- The seat on which a painting robot is bolted to its steel stand; 300 a year.
- Datum: the plate's centre.
- Robot's foot, above: 410 mm square, needing a flat face. M16 bolts at (±178, ±132), with nuts below. It is located by two pins with 6 mm shanks, at (138, 178) and (−138, −178). Within 70 mm of the centre the foot is hollow.
- Column, below: square, 300 mm outside, 8 mm wall, closed once the stand is built.
- Joining the stand pulls the seat out of flat, so it is machined afterwards. Two M8 tie rods at (±20, 0), with nuts on top, hold the stand down on the machine.
- Load: 3 kN m of overturning, in any direction.
- Paint splashes, indoors.

The four bolts lie 28 mm outside the column, so their nuts can be reached with a spanner. With the overturning askew, the worst bolt pulls 3,000 / 2 × √(1 / 0.264² + 1 / 0.356²) = 7.1 kN. Over a strip 56 mm wide, an 11 mm plate bends at 7,100 × 28 / 1,129 = 176 MPa, which S235 stands.

The plate is laser cut from 12 mm, welded to the column and then faced to 11. The cutter can't pass the tie rods' nuts, so an island 64 mm across stays at 12 mm. It stands 1 mm proud inside the hollow of the robot's foot and touches nothing.

The plate matches the foot at 410 mm square. The bolt holes are 17.5 mm, because the pins do the locating. The pin holes are drilled and reamed to 5.97 mm after the facing, for a firm press on the shanks.

CAD program (CadQuery, mm):

```python
"""Top plate."""

import cadquery as cq


def corners(x, y):
    return [(a * x, b * y) for a, b in ((1, 1), (-1, 1), (-1, -1), (1, -1))]


PIN_PRESS = 0.03
CLEAR = {3: 3.4, 4: 4.5, 5: 5.5, 6: 6.6, 8: 9, 10: 11, 12: 13.5, 14: 15.5, 16: 17.5}
PLATE_R = 4
PLATE_T = 12
TOP_T = 11
TOP_VENTS = [(-20, 0), (20, 0)]
ISLAND_R = 32  # is left unfaced round the tie rods' nuts, inside the hollow of the robot's foot
FOOT = 410
FOOT_BOLTS = corners(178, 132)
FOOT_PINS = corners(138, 178)
LOCATOR_SHANK = 6  # DIN 6321, g6; the foot has one round pin and one diamond

island = cq.Workplane("XY").circle(ISLAND_R).extrude(PLATE_T)

plate = (
    cq.Workplane("XY")
    .rect(FOOT, FOOT)
    .extrude(TOP_T)
    .edges("|Z")
    .fillet(PLATE_R)
    .union(island)
    .faces(">Z")
    .workplane(origin=(0, 0, 0))
    .pushPoints(TOP_VENTS)
    .hole(CLEAR[8])
    .pushPoints(FOOT_BOLTS)
    .hole(CLEAR[16])
    .pushPoints(FOOT_PINS[::2])
    .hole(LOCATOR_SHANK - PIN_PRESS)
)

result = plate
```
